When a solder joint melts at 138 °C, this spring-driven slider must lift a contact leaf, clear half a window and work a signal pin.

Datum: spring axis and cartridge centre line, before tripping.
- Spring: 4.4 mm across, from 0.5 to 9 mm above; 6.5 N, falling to 3.7 N.
- Guide: 7.3 mm wide between side walls 1 mm high, with 5.1 mm from its floor to the cover. Travel 6 mm up; stops at 9.8 mm, in front of and behind the guide.
- Leaf: underside 11 mm above. Its joint is centred 10.15 mm in front, with a 2.2 mm gap in the tab for pushing; the push must not peel it.
- Window: 7.2 x 3 mm, centred 7.4 mm below and, seen from the front, 4.9 mm left of the spring axis. A 1.4 mm space behind it starts 14.8 mm in front. Another flag covers the lower half.
- Pin: its sloping face runs from 8.9 mm behind, at 1 mm above, to 13.9 mm behind, at 9.4 mm above. The face spans from the spring axis to 2.4 mm right of it. The full lift must push it forward by 2.6 mm.

Used once; 240,000 a year.

Heat from the joint rules out a soft plastic, so the slider is PBT-GF30 V0, which melts well above 138 °C. It is moulded in one piece, since flag, push rod and cam peg must move together.

The body is a cup over the spring, 7 mm wide with 1.1 mm walls, and runs in the guide with 0.15 mm a side. A rod 1.4 mm wide passes through the 2.2 mm gap and presses on the middle of the joint, so the solder is pulled evenly. Once the leaf is free, the cup's crown takes over close to the spring's axis, and its sloping rear edge keeps clear of the bent leaf.

The flag is 0.9 mm thick and hangs from a stalk in front. Its lower edge is slanted to overlap the other flag, so no gap shows. After 6 mm it stands about 2 mm above the window. A finger at the rear carries a 2 mm peg for the pin; stalk and finger also meet the two stops.

CAD program (CadQuery, mm):

```python
"""Upper flag.

The spring axis stands at x = 4.875, y = -53.4; the cartridge centre line is at x = 0, z = 0.
Seen from the front, x runs to the right, y to the rear and z up.
"""

from math import radians, tan
import cadquery as cq

DRAFT = 0.6
PLAY = 0.2
WINDOW_W = 3
WINDOW_H = 7.2
WINDOW_Z = -7.4
TAB_Y = (-66.9, -60.2)
ARM_Z = 11
JOINT_Y = sum(TAB_Y) / 2
NOTCH_W = 2.2
SLIDER_Y = -53.4
SLIDER_W = 7
SLIDER_X = (2.5, 7.25)
SLIDER_END = 10.1
FLAG_Y, STALK_X, STALK_Z, SPRING_SEAT = (-69.35, -68.45), 3.6, (1, 3.8), 0.5
PEG = (-41.6, 2.3)
PEG_D = 2
FINGER_Y = -40.3
PIN_X = (4.8, 6.3)
TRIP_SPRING = (0.45, 4.4, 12.5, 22.5, 8.5)


def rect(u0, u1, v0, v1):
    return [(u0, v0), (u1, v0), (u1, v1), (u0, v1)]


def about(middle, size):
    return middle - size / 2, middle + size / 2


def prism(outline, start, end, taper=DRAFT):
    """Extrudes an outline along x from start to end; it narrows by the draft."""
    return (
        cq.Workplane("YZ", origin=(start, 0, 0))
        .polyline(outline)
        .close()
        .extrude(end - start, taper=taper)
    )


def boss(place, d, start, end, taper=DRAFT):
    """Drafted boss along x."""
    length = end - start
    cone = cq.Solid.makeCone(
        d / 2,
        d / 2 - length * tan(radians(taper)),
        length,
        cq.Vector(start, *place),
        cq.Vector(1, 0, 0),
    )
    return cq.Workplane(obj=cone)


front, rear = about(SLIDER_Y, SLIDER_W)
level, seat = STALK_X, SPRING_SEAT + TRIP_SPRING[-1]
crown = [(rear, SLIDER_END - 0.55), (SLIDER_Y + 1.3, SLIDER_END), (front, SLIDER_END)]  # falls away under the bent arm
cup = [(rear, 0.8), *crown, (front, 0.8)]
edge = STALK_Z[1]
scarf = zip(FLAG_Y, about(WINDOW_Z + 0.15, 1))  # the two flags overlap
flag = [*scarf, (FLAG_Y[1], edge), (FLAG_Y[0], edge)]

part = cq.Workplane("YZ")
for x in SLIDER_X:
    # The spring's pocket opens downwards and widens away from the level.
    grow = abs(x - level) * tan(radians(DRAFT))
    pocket = rect(*about(SLIDER_Y, 2 * (2.4 + grow)), -1, seat + grow)
    part = part.union(prism(cup, level, x).cut(prism(pocket, x, level)))

part = part.union(prism(rect(FLAG_Y[0], front + 0.5, *STALK_Z), level, level + 3, taper=0))
# The push rod bears through the tab's fork on the middle of the joint, so nothing peels it; then the crown takes over.
part = part.union(prism(rect(*about(JOINT_Y, NOTCH_W - 0.8), STALK_Z[1], ARM_Z), level, level + 3, taper=0))
part = part.union(prism(rect(rear - 0.5, FINGER_Y, *STALK_Z), level, PIN_X[0] - PLAY, taper=0))
part = part.union(boss(PEG, PEG_D, level, level + 3.3))
part = part.union(prism(rect(*FLAG_Y, *STALK_Z), level, level - 0.4, taper=0))
part = part.union(prism(flag, level - 0.4, -WINDOW_W))

result = part
```
